The closed end of a hydraulic cylinder, 40 mm bore and 25 mm rod, inside the square beam of a harvester head. It anchors the cylinder and lets oil to both ends of it, at up to 200 bar.

Datum: the cylinder's axis and the anchor face behind.

- One M16 bolt comes through the anchor face on the axis.
- The barrel, 50 mm outside, has a spigot of 45.8 mm, 3 mm long.
- The piston carries a 20 mm spear, 9 mm long, that must throttle the oil at the end of the return.
- A 12 mm pipe to the far end runs 37 mm off the axis, at 45° below and to the -x side.
- Two G3/8 couplings come down through the beam's roof at x 6 and x -26, 33.5 mm ahead of the anchor face.
- Room: 108 mm square inside the beam, 50 mm long.
- 150 a year.

Oil has to come in from above and leave forward at two places, so a block suits better than a turned end. I mill it from S355, which welds to the barrel: 80 x 80 mm and 48 long, 2 mm inside the room.

In front, a 46 mm recess centres the barrel. Behind it a reamed bore of 20.2 mm, 16 deep, takes the spear with 0.1 mm all round, so the last oil is throttled. The port at x 6 is drilled down into this bore. The one at x -26 goes past it, with 11 mm of steel between, and meets the drilling behind the pipe's socket. No cross-drilling needs a plug.

The return pulls on the anchor with 766 mm² x 20 MPa = 15.3 kN, or 98 MPa in an M16 thread. That thread is 20 mm deep, and its hole stops 6 mm short of the spear's bore.

The model, in CadQuery:

```python
"""Stroke base."""

import math
import cadquery as cq

UP = (0, 0, 1)
DOWN = (0, 0, -1)
BACK = (0, -1, 0)
G38 = 16.66  # ISO 228 pipe thread G3/8
TAP_DRILL = {16: 14, G38: 15.25}
DRILL_POINT = 0.3  # height of a 118 degree point, by diameter


def polar(radius, angle, centre=(0, 0)):
    return centre[0] + radius * math.cos(math.radians(angle)), centre[1] + radius * math.sin(math.radians(angle))


PISTON_PLAY = 0.2
STROKE_PORT_Z = 33.5
STROKE_PORT_X = (-6, 26)
BASE_W, BASE_L, SPIGOT_D, SPIGOT_L = 80, 48, 46, 3
SPEAR_D = 20
SPEAR_BORE_L = 16
PIPE_D = 12
PIPE_R = 37
PIPE_ANGLE = 225
PIPE_AT = polar(PIPE_R, PIPE_ANGLE)
PIPE_SEAT = 8


def revolved(at, along, corners):
    """A round tool from (diameter, depth) corners."""
    normal = cq.Vector(1, 0, 0).cross(cq.Vector(*along))
    return (
        cq.Workplane(cq.Plane(origin=at, xDir=(1, 0, 0), normal=normal))
        .polyline([(d / 2, depth) for d, depth in corners])
        .close()
        .revolve(360, (0, 0, 0), (0, 1, 0))
    )


def flat_bore(at, along, d, depth):
    return revolved(at, along, [(0, 0), (d, 0), (d, depth), (0, depth)])


def drilled(at, along, d, depth):
    """A drilled hole; its point lies beyond the depth."""
    return revolved(at, along, [(0, 0), (d, 0), (d, depth), (0, depth + DRILL_POINT * d)])


def tapped(at, along, size, thread, depth):
    """A flat-bottomed tapped hole, at full size over the length of its thread."""
    d = TAP_DRILL[size]
    return revolved(at, along, [(0, 0), (size, 0), (size, thread), (d, thread), (d, depth), (0, depth)])


base = (
    cq.Workplane("XY")
    .box(BASE_W, BASE_W, BASE_L, centered=(True, True, False))
    .cut(tapped((0, 0, 0), UP, 16, 20, 23))
    .cut(flat_bore((0, 0, BASE_L), DOWN, SPIGOT_D, SPIGOT_L))
    .cut(flat_bore((0, 0, BASE_L - SPIGOT_L), DOWN, SPEAR_D + PISTON_PLAY, SPEAR_BORE_L))
    .cut(flat_bore((*PIPE_AT, BASE_L), DOWN, PIPE_D + 0.1, PIPE_SEAT))
    .cut(drilled((*PIPE_AT, BASE_L), DOWN, 9, 14))
)

for x in STROKE_PORT_X:
    base = base.cut(tapped((-x, BASE_W / 2, STROKE_PORT_Z), BACK, G38, 13, 17))
for x, depth in zip(STROKE_PORT_X, (38, 67)):
    base = base.cut(drilled((-x, BASE_W / 2, STROKE_PORT_Z), BACK, 9, depth))

result = base
```
